Two of these clips hold down the lift-off canopy of a small glider, and each should let go at a pull of about 10 N, hundreds of times, between 0 and 35 °C. The clip sits in a foam groove 12 mm wide whose floor lies 20 mm below the datum, and a tongue 3 mm thick comes down into it on the groove's centre line: seated, its neck is 3.0 mm wide down to 3.5 mm below the datum, then 45° shoulders widen it to a 4.3 mm head, which tapers to its tip at 9 mm. The yearly need is 4,000.

A repeated snap wants a tough, springy plastic, so the clip is moulded in unfilled PBT as a flat fork 3 mm thick, with no undercut across the parting.

Its 12 mm foot is glued into the groove, which locates it. Two arms rise 16.5 mm from the foot, 2 mm thick at the root and thinner upward, with about 2 mm of room outside them to spread. Their barbs leave 3.1 mm for the neck, so each arm moves 0.6 mm as the head passes. Over a 13 mm lever that strains the PBT by 1.5 × 1.85 × 0.6 / 13² = 1%.

The barbs hold at 45°, which lets a straight pull open them, and their entry is shallower, so closing is easier. With PBT at 2.5 GPa the two arms release at about 10 N. Nylon is as stiff only when nearly dry: in ordinary air PA6 takes up moisture and softens to about 1 GPa, and a clip of this shape would then let go at 10 × 1 / 2.5 = 4 N, less than half of what is asked. Unfilled PBT keeps about 2.5 GPa dry or moist and bears the 1% strain. The force is still to be tested.

The part in CadQuery (millimetres):

```python
"""Latch clip. Two arms whose barbs close behind the tongue's head at 45 degrees; each clip lets go at about 10 N in unfilled PBT of 2.5 GPa."""

import cadquery as cq

LATCH_T = 3
CLIP_W = 12
CLIP_H = 20

half = [(CLIP_W / 2, -CLIP_H), (CLIP_W / 2, -17), (4.3, -16), (3.9, 0), (2.6, 0), (1.55, -2.5), (1.55, -3.5), (2.3, -4.25), (2.3, -16.5)]
clip = (
    cq.Workplane("XY")
    .polyline(half + [(-x, y) for x, y in half[::-1]])
    .close()
    .extrude(LATCH_T / 2, both=True)
)

result = clip
```
